A slotted optical switch marks the home position of a turning ring. Its bracket lies flat on a gear case and reaches forward through a window in a wall. A technician who takes the bracket off must find the same home position again without measuring.

Datum: the wall's rear face, z to the rear, y from the centre line. The window is 20 mm wide overall, and 18 mm at the gear case's surface; the wall is flat beside it. On the gear case are a 3 mm pin at z 5, which stands 1.5 mm proud, and an M2.5 thread at z 9.7, both at y 0. The switch reaches from z -14.5 to 0. Its feet have holes for M2 screws at z -2.7, y ±4.2, and it must sit 2 mm above the gear case.

A cover plate leaves a bay 29.6 mm wide that ends at z 17.4. The load is only the tug of three thin leads. 400 a year.

To repeat its position, the bracket needs fixed stops and no adjustment. Two shoulders butt on the wall beside the window and set z. A slot milled to 3.03 mm fits the 3 mm pin, which sets y. Shoulders and pin together stop it from swivelling, so one M2.5 screw through the same slot is enough.

It is a flat plate of 2 mm DC01 steel, cut by laser and blackened. The thickness puts the switch at its height, keeps the pin's 1.5 mm below the surface and gives five turns of M2 thread for the switch's screws.

The tongue is 16 mm wide, so it clears the window by 1 mm a side. Behind the shoulders the plate widens to 28 mm and ends at z 16.6, inside the bay. The tongue's front corners are chamfered by 1 mm to find the window.

CAD program (OpenSCAD, mm):

```openscad
/*
Sensor bracket.

x = 0 is the tongue's front edge, 12 mm ahead of the wall's rear face, and x runs to the rear; z = 0 lies on the gear case.
The constants for places along x count from a point 36 mm ahead of the wall's rear face.
*/

$fn = 96;
eps = 0.01;

PIN_D = 3;
CUP_AT = 28.4;
FLOOR_T = 7.6;
HOUSING_AT = CUP_AT + FLOOR_T;
BRACKET_T = 2;
BRACKET_W = 28;
BRACKET_AT = 24;
BRACKET_END = 52.6;
BRACKET_SHOULDER = HOUSING_AT;  // both shoulders butt on the wall's rear face, and the slot fits the pin: while they butt, the plate can neither swivel nor shift
BRACKET_TONGUE_W = 16;
BRACKET_TONGUE_CHAMFER = 1;
BRACKET_SLOT = [38.5, 46.7];
BRACKET_SLOT_W = PIN_D + 0.03;
FORK_HOLE_Z = 33.3;
FORK_HOLE_Y = [-4.2, 4.2];
FORK_HOLE_D = 2;

BRACKET_HALF = [
    [0, BRACKET_TONGUE_W / 2 - BRACKET_TONGUE_CHAMFER],
    [BRACKET_TONGUE_CHAMFER, BRACKET_TONGUE_W / 2],
    [BRACKET_SHOULDER - BRACKET_AT, BRACKET_TONGUE_W / 2],
    [BRACKET_SHOULDER - BRACKET_AT, BRACKET_W / 2],
    [BRACKET_END - BRACKET_AT, BRACKET_W / 2]
];
BRACKET_OUTLINE = concat(
    [for (p = BRACKET_HALF) [p[0], -p[1]]],
    [for (k = [len(BRACKET_HALF) - 1 : -1 : 0]) BRACKET_HALF[k]]
);

module slot() {
    hull()
        for (x = BRACKET_SLOT)
            translate([x - BRACKET_AT, 0])
                circle(d = BRACKET_SLOT_W);
}

module bracket() {
    difference() {
        linear_extrude(height = BRACKET_T)
            difference() {
                polygon(BRACKET_OUTLINE);
                slot();
            }
        for (y = FORK_HOLE_Y)
            translate([FORK_HOLE_Z - BRACKET_AT, y, -eps])
                cylinder(d = FORK_HOLE_D, h = BRACKET_T + 2 * eps);
    }
}

bracket();
```
